- Bridge inside a mower's dry chassis, over the carriage that sets the cutting height.
- Datum: foot plane z = 0, disc axis x = y = 0.
- Feet: posts with pilot holes for 3.9 mm screws at (±58, -22) and (±58, 62).
- Two 8 mm rods from below: guide rod (38.1, 22), end z = 79.5; stay rod (-38.1, 22), end z = 69.5. Their lower seats scatter by some tenths.
- Carriage: within x = ±47, top at z = 58 when raised; its 15 mm guide tube then stops at z = 74.
- Lifting screw, 8 mm, at (0, 44): thrust to 150 N either way.
- Gear motor, 22 mm across, hangs at (0, 74): pilot 12 mm, four M2.5, diagonal, on 8.5 mm radius.
- Above the frame's top, from z = 63 to 73, the motor's pinion (20 teeth, module 1) drives a gear on the screw (40 teeth, 43 mm across its rim).
- Sensor 6 x 16 mm over a magnet at (41, -5).
- A 5 mm lead rises at the centre and is held at (-32, 72).
- 30,000 a year.

Rods, screw, motor and sensor must agree with one another, so one moulding locates them all. Glass-filled polypropylene is stiff enough for 150 N and makes every seat in one shot.

The frame is an inverted box, 104 x 130 mm, with walls of about 2.5 mm and a 3 mm top. Its inside clears the raised carriage. Four feet spread the thrust to the posts.

A tower over the guide rod gives the guide tube room to rise, ends its travel at z = 74, and locates the rod's last 5.5 mm. The stay rod only stops rotation. Its seat is a slot, 1.2 mm longer than wide, that points at the guide rod: scatter in the rods' distance can't bind the carriage, yet turning is held. A rib ties the two rod bosses together.

The sensor's seat leaves 1 mm of wall over the magnet. Two pegs, 5 mm apart, hold the lead near the rear edge, after it comes out of the 26 mm centre hole.

CAD program (CadQuery, mm):

```python
"""Height frame. Heights count from the lawn: the foot plane, z = 0 in the brief, lies at z = 126 here."""

import math
import cadquery as cq

DRAFT = 1
SLOPE = math.tan(math.radians(DRAFT))
BIG_CLEAR = 4.3
LEAD = 0.5  # lead-in of seats and bores
COVE = 0.5
WALL = 3
CASE_WALL = 3.5
FLOOR_Z = 112
TRAY_Z = FLOOR_Z + CASE_WALL
LIFT = 20
GUIDE_R = 44
GUIDE_Z = 144
GUIDE_L = 36
GUIDE_ROD = 90
STAY_ROD = 80
FRAME_Z = 185
FRAME_FOOT_Z = 126
FRAME = (104, 130, 18, 0, 25)
ROD_SEAT, ROD_BOSS, STAY_PLAY = 8.12, 13, 1.2  # the frame's seats for the two rods; the stay rod's is oblong
HOME, HOME_SENSOR, HOME_Z = (41, -5), (6, 16), FRAME_Z + 1
GUIDE_TOP = GUIDE_Z + GUIDE_L
FRAME_SCREWS = [(x, y) for x in (58, -58) for y in (-22, 62)]
MODULE = 1
PINION_TEETH = 20
GEAR_TEETH = 40
HEIGHT_MOTOR_Y = GUIDE_R + MODULE * (PINION_TEETH + GEAR_TEETH) / 2
MAIN_SOCKETS = {"battery": (-32, 36, 6), "right wheel": (-14, 36, 8), "left wheel": (14, 36, 8), "console": (39.5, 36, 10), "tail": (58, 36, 4), "rain": (76, 36, 2),
                "charge": (-76, -36, 2), "cutter": (-32, -36, 8), "height": (9, -36, 12), "sensor": (33, -36, 6), "radio": (54, -36, 8), "camera": (78, -36, 4)}
PEG_D = 4
PEG_PITCH = 9
CUTTER_PEGS_Y = 72


def post(x, y, root, tip, d, slope=SLOPE):
    """A round boss or core from the level root up to the level tip, d across at its tip, with draft."""
    h = tip - root
    return cq.Workplane(obj=cq.Solid.makeCone(d / 2 + slope * h, d / 2, h, cq.Vector(x, y, root), cq.Vector(0, 0, 1)))


def bore(x, y, z0, z1, d):
    return cq.Workplane("XY", origin=(x, y, z0)).circle(d / 2).extrude(z1 - z0)


def rib(x0, x1, y, root, tip, t=1.8, draft=0.6):
    """A rib along x from x0 to x1, t thick at its tip."""
    back = draft * SLOPE * (tip - root)
    return (
        cq.Workplane("XY", origin=((x0 + x1) / 2, y, root))
        .rect(x1 - x0, t + 2 * back)
        .workplane(offset=tip - root)
        .rect(x1 - x0 - 2 * back, t)
        .loft(ruled=True)
    )


def outline(width, length, radius, by=0.0):
    """A rounded rectangle, moved outward."""
    return cq.Sketch().rect(width + 2 * by, length + 2 * by).vertices().fillet(radius + by)


def drafted(oblong, root, tip, by=0.0, angle=DRAFT):
    """The oblong (width, length, radius, x, y) drawn from the level root to the level tip, toward which it narrows."""
    width, length, radius, x, y = oblong
    less = abs(tip - root) * math.tan(math.radians(angle))
    return (
        cq.Workplane("XY", origin=(x, y, root))
        .placeSketch(
            outline(width, length, radius, by),
            outline(width, length, radius, by - less).moved(cq.Location(cq.Vector(0, 0, tip - root))),
        )
        .loft(ruled=True)
    )


def around(radius, count, start=0.0):
    return [(radius * math.cos(math.radians(start + 360 * k / count)), radius * math.sin(math.radians(start + 360 * k / count))) for k in range(count)]


def seat(d, floor, mouth):
    """The wall (r, z) of a moulded seat, 0.08 narrower than d: straight at the floor, with draft toward the mouth, and a lead-in."""
    r, land, lead = d / 2 - 0.04, math.copysign(2.9, mouth - floor), math.copysign(LEAD, mouth - floor)
    wide = r + 0.55 * SLOPE * abs(mouth - floor - land - lead)
    return [(r, floor), (r, floor + land), (wide, mouth - lead), (wide + LEAD, mouth)]


def lead_in(x, y, mouth, d):
    """The chamfer at the mouth of a round hole that runs on upward."""
    return post(x, y, mouth, mouth + LEAD + 0.1, d - 0.2, 1)


def seat_hole(x, y, d, floor, mouth):
    return (
        cq.Workplane("XZ", origin=(x, y, 0))
        .polyline([(0, floor), *seat(d, floor, mouth), (0, mouth)])
        .close()
        .revolve(360, (0, 0, 0), (0, 1, 0))
    )


def pegs(x, y, root, tip):
    """A lead is pressed between these."""
    return [post(x + side * PEG_PITCH / 2, y, root, tip, PEG_D) for side in (1, -1)]


GUIDE, STAY = around(GUIDE_R, 3, 30)[:2]  # the carriage runs on one rod; the other only keeps it from turning

top, tower, (sensor_d, _) = FRAME_Z + WALL, GUIDE_TOP + LIFT, HOME_SENSOR
guide_end, stay_end = TRAY_Z + GUIDE_ROD, TRAY_Z + STAY_ROD
rooms = [drafted(FRAME, FRAME_FOOT_Z, FRAME_Z, -1.5), post(*GUIDE, FRAME_Z, tower, 17)]
slot = (ROD_SEAT + STAY_PLAY, ROD_SEAT, ROD_SEAT / 2 - 0.2, *STAY)  # it points at the guide rod, so the distance of the two rods is free

frame = drafted(FRAME, FRAME_FOOT_Z, top, 1).faces(">Z").edges().fillet(2.5)
for x, y in FRAME_SCREWS:
    foot = cq.Workplane("XY", origin=(x - math.copysign(2, x), y, FRAME_FOOT_Z)).rect(16, 14).extrude(WALL)
    frame = frame.union(foot.edges("|Z").fillet(4))

bosses = [post(*GUIDE, top - 1, tower + 2.5, 21.6), post(*HOME, top - 1, top + 8, sensor_d + 4.4), post(*GUIDE, tower + 2, guide_end + 2.5, ROD_BOSS)]
bosses += [drafted((ROD_BOSS + STAY_PLAY, ROD_BOSS, ROD_BOSS / 2 - 0.1, *STAY), top - 1, stay_end + 2.5, 0.2)]
bosses += [rib(STAY[0] + 2, GUIDE[0] - 8, GUIDE[1] - 5, top - 1, top + 7), *pegs(MAIN_SOCKETS["cutter"][0], CUTTER_PEGS_Y, top - 1, top + 14)]
for boss in bosses:
    frame = frame.union(boss)

for room, radius in zip(rooms, (COVE * WALL, 0.8)):
    frame = frame.cut(room.faces(">Z").edges().fillet(radius))

holes = [bore(x, y, FRAME_FOOT_Z, FRAME_FOOT_Z + WALL, BIG_CLEAR) for x, y in FRAME_SCREWS] + [seat_hole(*GUIDE, ROD_SEAT, guide_end + 0.2, tower)]
holes += [drafted(slot, stay_end + 0.2, FRAME_Z, angle=-0.55), drafted(slot, FRAME_Z, FRAME_Z + 2 * LEAD, LEAD + 0.1, 35)]
holes += [bore(0, y, FRAME_Z, top, d) for y, d in ((0, 26), (GUIDE_R, 8.25), (HEIGHT_MOTOR_Y, 12.1))]
holes += [bore(x, HEIGHT_MOTOR_Y + y, FRAME_Z, top, 2.7) for x, y in around(8.5, 4, 45)]
holes += [lead_in(0, HEIGHT_MOTOR_Y, FRAME_Z, 12.1), seat_hole(*HOME, sensor_d, HOME_Z, top + 8)]
for hole in holes:
    frame = frame.cut(hole)

result = frame
```
